- This ring is the forearm's half of a quick-release wrist: the prosthetic hand locks in it, turns in it and clicks in steps of 15°.
- x counts from the wrist axis toward the hand.
- Outside: it sits in a 34 mm bore against a shoulder at x = -16.5, with a 39.3 mm recess in front of x = -0.6. Two M3 set screws at x = -11.5, 90° apart, hold it.
- Inside: the hand's spigot, 27.94 mm, with seven 3.5 mm steel balls at x = -2.5 that stand out to 14.7 mm radius when locked.
- Four sprung 4 mm balls press on its front face (x = 1.5) at 17.5 mm radius, 17.5 N each.
- A plug carrier of 28.05 mm is pressed in from x = -16.5 to -12.4; its 2.5 mm key pin stands out at x = -14.5, 45° from the nearer set screw.
- Loads: 152 N pull, 500 N push. Greased, some dust.
- 200 a year.

Steel balls roll and click on this ring all day, so it is turned from stainless 420, hardened, and ground on its fits.

The ball race is a groove 0.9 mm deep with 45° flanks. A pull of 152 N is 22 N a ball, and 2.1 mm of steel remain behind the groove. Bore and race are cut in one chucking, so they run true to each other.

A 39 mm flange, 2 mm thick, gives the hand a face to push on and carries 24 conical seats of 2.2 mm. The push leaves at the rear end, on the bore's shoulder. A 4 mm ball rests on a seat's rim and climbs out when the hand is turned.

The pressed-in carrier swells the rear end. There the outside is eased to 33.5 mm, so the ring still slides into its bore. A 2.7 mm notch takes the key pin, and two shallow pockets take the set screws. Together they fix the angle between the forearm and the carrier, whose trip pin sets where in its turn the hand releases.

The part in CadQuery (millimetres):

```python
"""Coupling insert."""

import math
import cadquery as cq

WRIST_FACE = 1.5
INSERT_D = 34
INSERT_BORE = 28
INSERT_X0 = -16.5
INSERT_LOCK_X = -11.5
INSERT_FLANGE = (39, -0.5)
INSERT_ANGLES = (-45, 45)
INSERT_POCKET = (3.1, 1)
RACE_DEPTH = 0.9
KEY_PIN = (2.5, 6)
CARRIER_KEY_X = -14.5
LOCK_BALL = 3.5
LOCK_X = -2.5
CAM_D = 22.4
RATCHET_R = 17.5
RATCHET_SEATS = 24
RATCHET_SEAT = 2.2
RUN = 0.04


def polar(radius, angle):
    return radius * math.cos(math.radians(angle)), radius * math.sin(math.radians(angle))


def turned(profile):
    """Revolves (place along the axis, diameter) points."""
    half = [(place, d / 2) for place, d in profile]
    return cq.Workplane("XY").polyline(half).close().revolve(360, (0, 0, 0), (1, 0, 0))


INSERT_WAYS = [cq.Vector(0, *polar(1, angle)) for angle in INSERT_ANGLES]

outer, flank = INSERT_D - RUN, (CAM_D + LOCK_BALL - INSERT_BORE) / 2 + LOCK_BALL / math.sqrt(2) + RUN
(flange, shoulder), eased, race = INSERT_FLANGE, INSERT_D - 0.5, INSERT_BORE + 2 * RACE_DEPTH  # eased where the plug carrier swells it
notch = KEY_PIN[0] / 2 + 0.1

body = turned([
    (INSERT_X0, INSERT_BORE), (INSERT_X0, eased - 1.2), (INSERT_X0 + 0.6, eased), (INSERT_LOCK_X + 2, eased),
    (INSERT_LOCK_X + 2.5, outer), (shoulder, outer), (shoulder, flange), (WRIST_FACE, flange),
    (WRIST_FACE, INSERT_BORE + 0.8), (WRIST_FACE - 0.4, INSERT_BORE), (LOCK_X + flank, INSERT_BORE),
    (LOCK_X + flank - RACE_DEPTH, race), (LOCK_X - flank + RACE_DEPTH, race), (LOCK_X - flank, INSERT_BORE),
])

# A 90 degree ball seat.
seat = cq.Solid.makeCone(RATCHET_SEAT / 2, 0, RATCHET_SEAT / 2, cq.Vector(0, 0, 0), cq.Vector(0, 0, -1))
seats = (
    cq.Workplane("YZ", origin=(WRIST_FACE, 0, 0))
    .polarArray(RATCHET_R, 0, 360, RATCHET_SEATS)
    .eachpoint(lambda loc: seat.moved(loc), True)
)
body = body.cut(seats)

pocket_d, pocket_depth = INSERT_POCKET
for way in INSERT_WAYS:
    at = cq.Vector(INSERT_LOCK_X, 0, 0) + way * (INSERT_D / 2)
    pocket = cq.Workplane(cq.Plane(at, (1, 0, 0), way * -1)).circle(pocket_d / 2).extrude(pocket_depth)
    body = body.cut(pocket)

keyway = (
    cq.Workplane("YZ", origin=(INSERT_X0, 0, 0))
    .center(0, INSERT_D / 2)
    .rect(2 * notch, INSERT_D)
    .extrude(CARRIER_KEY_X + 1.5 - INSERT_X0)
)
body = body.cut(keyway)

result = body
```
